This part closes either end of a truck's control cabinet, a folded shell of 3 mm sheet, 348 mm high and 155 mm deep, with 6 mm outer corners. From the lower rear corner, three controls with 22 mm necks sit 74 mm forward: a stop button with a 60 mm collar at 94 mm height, a socket plate 88 mm tall or a buzzer at 194 mm, and a 66 mm lamp, which stands out 58 mm, at 287 mm. Two door hinges, their axis 129 mm forward and 7 mm off the part's outer face, take M3 screws 117 mm forward, at 31, 55, 293 and 317 mm height. The door is 390 mm wide, folds back over the part's front edge, and may be pushed with 55 N when fully open. Use is indoors, and 400 are needed a year.

A flat sheet of 3.04 mm, 153 × 348 mm, covers the shell's end. Its corners have the shell's 6 mm radius, so the weld runs round without a step. It stops 2 mm short of the shell's front edge, out of the door's way.

The control holes are 22.5 mm, the standard size for 22 mm devices. Their spacing leaves 16 mm between lamp and socket plate and 26 mm between socket plate and stop collar. The hinge holes are tapped M3 straight into the sheet, which gives six threads. Everything goes right through, so one piece fits both ends.

DC01 is laser-cut, and no bend is needed. The weak point is the hinge area. I estimate that the sheet begins to yield at about 58 N on the open door, against the 55 N asked. A backing strip would be the cure if a test shows a dent.

The hinges must stop the door, or the lamp will: at about 150° the door's folded corner meets it, 21 mm from the hinge axis, and 55 N at the free edge would press on the lamp with about 1 kN. So I ask the hinges' designer for a stop between the leaves of each hinge at 140°, which leaves 4 mm to the lamp. 55 N at 390 mm makes 21 N m, so each of the two stops has to hold 11 N m. The screw holes in this sheet stay where they are. My 58 N counts on those stops.

The model, in CadQuery:

```python
"""Cabinet side, drawn flat: x runs to the rear, y up and z through the sheet. Its lower rear corner is at x = 82, y = 1398."""

import cadquery as cq

T3 = 3.04
CAB_Y0 = -75
CAB_Y1 = 82
CAB_Z0 = 1398
CAB_Z1 = 1746
CAB_Z = (CAB_Z0 + CAB_Z1) / 2
DOOR_Y = CAB_Y0 - T3
DOOR_RETURN = 27
PANEL_HOLE = 22.5  # IEC 60947-5-1, 22 mm controls
HINGE_Y = DOOR_Y + DOOR_RETURN + 4
HINGE_Z = (CAB_Z + 131, CAB_Z - 131)
HINGE_PITCH = 24
HINGE_LEAF = 12
HINGE_SCREW_Z = [z + dz for z in HINGE_Z for dz in (HINGE_PITCH / 2, -HINGE_PITCH / 2)]
SIDE_LAMP, SIDE_SOCKET, SIDE_STOP = (8, 1685), (8, 1592), (8, 1492)
CAB_SIDE_HOLES = [(HINGE_Y + HINGE_LEAF, z) for z in HINGE_SCREW_Z]

result = (
    cq.Workplane("XY")
    .box(CAB_Y1 - (CAB_Y0 + 4), CAB_Z1 - CAB_Z0, T3, centered=False)
    .translate((CAB_Y0 + 4, CAB_Z0, 0))
    .edges("|Z")
    .fillet(6)
    .faces(">Z")
    .workplane(origin=(0, 0, 0))
    .pushPoints([SIDE_LAMP, SIDE_SOCKET, SIDE_STOP])
    .hole(PANEL_HOLE)
    .faces(">Z")
    .workplane(origin=(0, 0, 0))
    .pushPoints(CAB_SIDE_HOLES)
    .hole(3)
)
```
